A crew slides each wing of a drone onto its body by hand, often in wind. The wing's carbon tube has to find a carbon socket and enter it 300 mm deep. Design the tip that guides it.

- Wing tube: 30 mm outside, 26 mm bore, square-cut end. The tip stays on it for good.
- Socket: 30.1 mm bore, square-cut edge.
- The tube must enter when held up to 5 mm off centre.
- The tip must never touch the socket once the tube is in, nor scratch it.
- Loads are by hand only; a wing weighs about 2.4 kg.
- Air trapped in the tubes must be able to pass.
- The far end of the socket is open, so length is limited only by handling.
- 100 a year.

Carbon edges chip and scratch each other, so the tip should be of a softer, slippery material. PA12 does that, and printing needs no tool for such a small part.

The cone starts at 18 mm in diameter. In a 30.1 mm socket that allows (30.1 - 18) / 2 = 6 mm of offset, more than the 5 mm asked. Over 13 mm it widens to 29.5 mm, followed by a 2 mm collar. The collar is 0.5 mm smaller than the tube, so the tube guides itself once it is in and the plastic runs free.

The tip alone does not bring a square-cut tube all the way in. The collar can lie (30.1 - 29.5) / 2 = 0.3 mm off centre in the socket, and the glue play can add 0.25 / 2 = 0.13 mm, while the tube enters only within (30.1 - 30) / 2 = 0.05 mm. Its square edge can thus catch on the socket's by almost 0.4 mm, carbon on carbon. The tube's designer is therefore asked for a bevel all round the outer edge of this end, 0.5 mm deep over a length of 2 mm, cut and sanded smooth before the tip is glued in. The end is then 29 mm in diameter and enters within (30.1 - 29) / 2 = 0.55 mm, more than the 0.3 + 0.13 = 0.43 mm it can be off; 1.5 mm of its 2 mm wall is left for the collar's shoulder.

Behind the collar, a 25.75 mm spigot goes 12 mm into the tube's bore. The 0.25 mm of play is for glue, and the collar's shoulder stops against the tube's end. The spigot's end is tapered to start easily. The piece is hollow right through, from 14 mm at the front to 22.75 mm in the spigot, which lets air pass and saves material.

CAD program (OpenSCAD, mm):

```openscad
// Joiner cone. Leads the joiner, whose end is still to be bevelled to 29, into its socket.

$fn = 96;

HOLE_PLAY = 0.25;
JOINER_D = 30;
JOINER_BORE = 26;
JOINER_CONE = 15;

spigot = JOINER_BORE - HOLE_PLAY;

// (diameter, z) corners
outside = [
    [18, -JOINER_CONE],
    [JOINER_D - 0.5, -2],
    [JOINER_D - 0.5, 0],
    [spigot, 0],
    [spigot, 11],
    [spigot - 1, 12]
];
bore = [
    [spigot - 3, 12],
    [spigot - 3, -1],
    [14, -JOINER_CONE]
];

// A solid about z from (diameter, z) corners.
module turned(outline) {
    rotate_extrude()
        polygon([for (p = outline) [p[0] / 2, p[1]]]);
}

turned(concat(outside, bore));
```
